Two folding blades are held down on a drone's propeller hub by this part. Datum: rotor axis; mm.

- The hub's middle block is 19.6 along x and 30 along y. Two M3 screws pass through it at (0, ±9).
- Each blade turns on a peg at (±21, 0), level with the block's top and threaded M4. The blade's eye is 22 across and bears upward on this part.
- At full thrust a blade lifts 26 N, centred 165 beyond its peg. That tips the eye with 4.3 N m, less whatever centrifugal force relieves.
- From 15 beyond a peg the blade may rise above its eye.
- It turns at up to 5,400 rpm, so it must be balanced and light.
- Spray and rain. 800 pieces a year.

The tipping eye presses up at its outer edge while the M4 screw holds the plate at the peg. Taking the couple over 18 mm, the force is 4.3 / 0.018 = 240 N. It bends the plate at the edge of the screw's 7.6 mm head, where the plate is about 20 mm wide. With 2 mm of 5052 sheet that gives about 130 MPa, two thirds of its yield. At 1 mm it would be four times as much, and the plate would bend.

The outline is a slot with 22 mm ends over the eyes, joined to the 19.6 x 30 mm block. It covers each eye fully and stops 11 mm beyond the peg, short of the rising blade. It is symmetrical both ways, which keeps it in balance. Holes are 3.4 and 4.2 mm. A flat piece like this comes straight off the laser.

The part in CadQuery (millimetres):

```python
"""Propeller plate."""

import math
import cadquery as cq

SIDES = (1, -1)


def sin(degrees):
    return math.sin(math.radians(degrees))


def cos(degrees):
    return math.cos(math.radians(degrees))


CLEAR = {3: 3.4, 4: 4.5}
PLAY = 0.05  # between the hub's block and a folded blade
PIVOT = 21
HUB_SCREWS = [(0, s * 9) for s in SIDES]
EYE_D = 22
PIVOT_HOLE = 4.2
TOE_IN = 1
PLATE_T = 2
SHANK, BLOCK_L, BLOCK_CORNER = 21.8, 30, 1.5
BLOCK_W = 2 * (PIVOT + BLOCK_CORNER - (SHANK / 2 + BLOCK_CORNER + PLAY + (BLOCK_L / 2 - BLOCK_CORNER) * sin(TOE_IN)) / cos(TOE_IN))  # stops the folded blades

PIVOTS = [(s * PIVOT, 0) for s in SIDES]

block = (
    cq.Workplane("XY")
    .box(BLOCK_W, BLOCK_L, PLATE_T, centered=(True, True, False))
    .edges("|Z")
    .fillet(BLOCK_CORNER)
)

plate = (
    cq.Workplane("XY")
    .slot2D(2 * PIVOT + EYE_D, EYE_D)
    .extrude(PLATE_T)
    .union(block)
    .edges("|Z")
    .filter(lambda e: abs(abs(e.Center().y) - EYE_D / 2) < 0.01 and abs(e.Center().x) < PIVOT - 1)
    .fillet(2.2)
    .faces(">Z")
    .workplane(origin=(0, 0, 0))
    .pushPoints(HUB_SCREWS)
    .hole(CLEAR[3])
    .faces(">Z")
    .workplane(origin=(0, 0, 0))
    .pushPoints(PIVOTS)
    .hole(PIVOT_HOLE)
)

result = plate
```
